Two levers, each made of a pair of plates, lift a bar of suction cups; design the plate. Four per machine make 480 a year.

With the bar down, measured from the lever's pivot, outward and up:
- pivot pin at (0, 0);
- cylinder eye at (158, 82);
- the bar's post hangs on a pin at (180, 22) and carries a second pin 35 mm straight below that one.

All pins are 11.9 mm in diameter. The levers rise 18.4°. For the first 15° the bar must stay level by its own weight; it must not swing the other way or further. The plates of a pair stand 40.6 mm apart, with post, cylinder eye and hinge between them. The bar's top is 66 mm below the pivot. The worst load comes with the bar down and a full sheet hanging: on each plate, 170 N down at the post, held by 450 N at the eye.

The second pin can do the limiting, if it runs in a slot. I cut a short straight slot 13 mm wide, 35 mm from the hanging pin's hole. The 11.9 mm pin has 0.55 mm on each side, which at 35 mm is 0.9°. The slot's end centres lie at 0.9° and 14.1°, so the pin stops at 0° and 15°.

The plate is laser-cut from 4 mm S235. Its narrowest part, 36 mm from the pivot, is 33 mm deep. With at most 495 N on the pivot, it sees 495 x 36 / 726 mm³ = 25 MPa.

The three pin holes are reamed to 12 mm, because the bar's height depends on them; the slot stays as cut. Round ends of 16 and 14 mm radius leave metal about the pivot and the eye. The lower edge stays 38 mm above the bar. The plate is flat and the same from both faces, so one part fits all four places.

The model, in CadQuery:

```python
"""Peel cheek: the lever's plate, drawn with the bar down. The lever's pivot is at (-869, 1133), not at the origin; outward is -x and up is +y."""

import math
import cadquery as cq

PEEL_PIVOT = (-869, 1133)
PEEL_EYE = (-1027, 1215)
PEEL_X = -1049
POST_PINS = (1120, 1155)
PEEL_SWIVEL = 15
PEEL_PIN_D = 12
PEEL_CHEEK_T = 4


def polar(r, degrees, centre=(0, 0)):
    return centre[0] + r * math.cos(math.radians(degrees)), centre[1] + r * math.sin(math.radians(degrees))


def heading(a, b):
    """The direction of the tangent from wheel a to wheel b (x, y, radius; a positive radius is passed anticlockwise)."""
    return math.degrees(math.atan2(b[1] - a[1], b[0] - a[0]) + math.asin((a[2] - b[2]) / math.dist(a[:2], b[:2])))


def wrap(*wheels):
    """The outline of a band laid anticlockwise round wheels (x, y, radius) and corners (x, y)."""
    wheels = [(*w, 0)[:3] for w in wheels]
    outline = cq.Workplane("XY").moveTo(*polar(wheels[-1][2], heading(wheels[-1], wheels[0]) - 90, wheels[-1]))
    for k, w in enumerate(wheels):
        start = heading(wheels[k - 1], w)
        turn = (heading(w, wheels[(k + 1) % len(wheels)]) - start) % 360
        a, m, b = [polar(w[2], start + f * turn - 90, w) for f in (0, 0.5, 1)]
        outline = outline.lineTo(*a)
        if w[2] > 0:
            outline = outline.threePointArc(m, b)
    return outline.close()


hanger = (PEEL_X, POST_PINS[1])
swivel_slot = wrap(
    *[(*polar(POST_PINS[1] - POST_PINS[0], angle - 90, hanger), 6.5) for angle in (0.9, PEEL_SWIVEL - 0.9)]
).extrude(PEEL_CHEEK_T)

result = (
    wrap((*PEEL_PIVOT, 16), (-905, 1150), (*PEEL_EYE, 14), (PEEL_X - 12, 1178, 5), (PEEL_X - 12, 1110, 5), (PEEL_X + 45, 1116))
    .extrude(PEEL_CHEEK_T)
    .pushPoints([PEEL_PIVOT, PEEL_EYE, hanger])
    .circle(PEEL_PIN_D / 2)
    .cutThruAll()
    .cut(swivel_slot)
)
```
